A foam fin has to be held upright on an aircraft's tail by two M3 screws from below, and foam holds no thread. Design the insert that is glued into the fin and stands on the hard seat; two per fin, one behind the other, all alike.

The datum is the insert's foot. The fin's root begins 20 mm above it at the front place and 18 mm at the rear one; below that it passes through a clearance hole in the boom's foam. The fin is at least 11 mm thick there. The screws enter the foot by 6.5 to 7.5 mm. The rear foot stands on birch plywood, round a 3.4 mm screw hole; the front one stands on two ASA tongues, which slide in from the sides and lie one on the other on the plywood, round a 3.2 mm hole.

Full rudder at top speed pushes the fin sideways with 13 N, about 79 mm above the foot, shared by both inserts. The owner may take the fin off now and then. We need 6,000 a year.

Half of 13 N × 79 mm is 0.5 N·m for each post. Just above the broad foot, where the M3 thread hollows the 5 mm shank, the section modulus is 10.7 mm³ and the stress 48 MPa. Aluminium 6061-T6 takes that easily, and its thread outlasts one in plastic when the fin comes off again. The post is turned from 10 mm bar, for the sake of its foot.

The length of 45 mm puts nearly 25 mm inside the fin for glue at the front place, and 27 mm at the rear one. Two grooves, 2 mm wide and 4.2 mm across at the bottom, start 33 and 39 mm from the foot. They lie well inside the fin and key the glue, but the foam round it gives way long before an M3 screw does. So the foot must take the screw's pull, and the plain end of a 5 mm bar cannot. Its chamfer leaves a ring 4.4 mm across round the 3.4 mm hole, which is 6 mm². A pull of 300 N, from only about 0.2 N·m on the screw, presses it with 49 MPa, several times what birch plywood bears across its face. Such a foot sinks in and the post is dragged out of the fin. At the front it has 7 mm² on its tongue, and the 42 MPa there is near the yield of ASA, so it creeps in too.

The foot is therefore a flange 10 mm across and 1.5 mm thick, with no chamfer on its rim. It spreads the same pull over at least 69 mm², at 4 MPa, and full rudder at top speed brings one edge to about 10 MPa. The screws must be tightened no harder than that pull, to 0.2 N·m beyond the drag of their thread. A loose washer could get lost when the fin comes off, and would lift the post off the screw by its own thickness.

The flange has to pass through the boom's foam. The boom's designer is asked to make both clearance holes 10.4 mm wide, which the fin's root, at least 11 mm thick, still covers.

The thread is 10 mm deep, more than either screw needs, so neither bottoms before it clamps. A chamfer of 0.3 mm at the top helps the post into its hole in the fin.

CAD program (FreeCAD, mm):

```python
"""Fin post. Tapped M3 at its broad foot; the grooves key the glue in the fin."""

import math
import FreeCAD as App
import Part
from FreeCAD import Vector

POST_D = 5
POST_LENGTH = 45
POST_THREAD = 10
POST_GROOVES = (33, 39)
POST_GROOVE = (2, 4.2)
POST_CHAMFER = 0.3
POST_FOOT = (10, 1.5)  # width and thickness; it spreads the screw's pull over the seat


def tan(degrees):
    return math.tan(math.radians(degrees))


post = Part.makeCylinder(POST_D / 2, POST_LENGTH)
top = [e for e in post.Edges if abs(e.CenterOfMass.z - POST_LENGTH) < 1e-6]
post = post.makeChamfer(POST_CHAMFER, top)
post = post.fuse(Part.makeCylinder(POST_FOOT[0] / 2, POST_FOOT[1])).removeSplitter()
for z in POST_GROOVES:
    ring = Part.makeCylinder(POST_D, POST_GROOVE[0], Vector(0, 0, z))
    core = Part.makeCylinder(POST_GROOVE[1] / 2, POST_GROOVE[0], Vector(0, 0, z))
    post = post.cut(ring.cut(core))
post = post.cut(Part.makeCylinder(1.5, POST_THREAD))
post = post.cut(Part.makeCylinder(1.25, 2, Vector(0, 0, POST_THREAD)))
post = post.cut(Part.makeCone(1.25, 0, 1.25 / tan(59), Vector(0, 0, POST_THREAD + 2)))

result = post.removeSplitter()
Part.show(result)
```
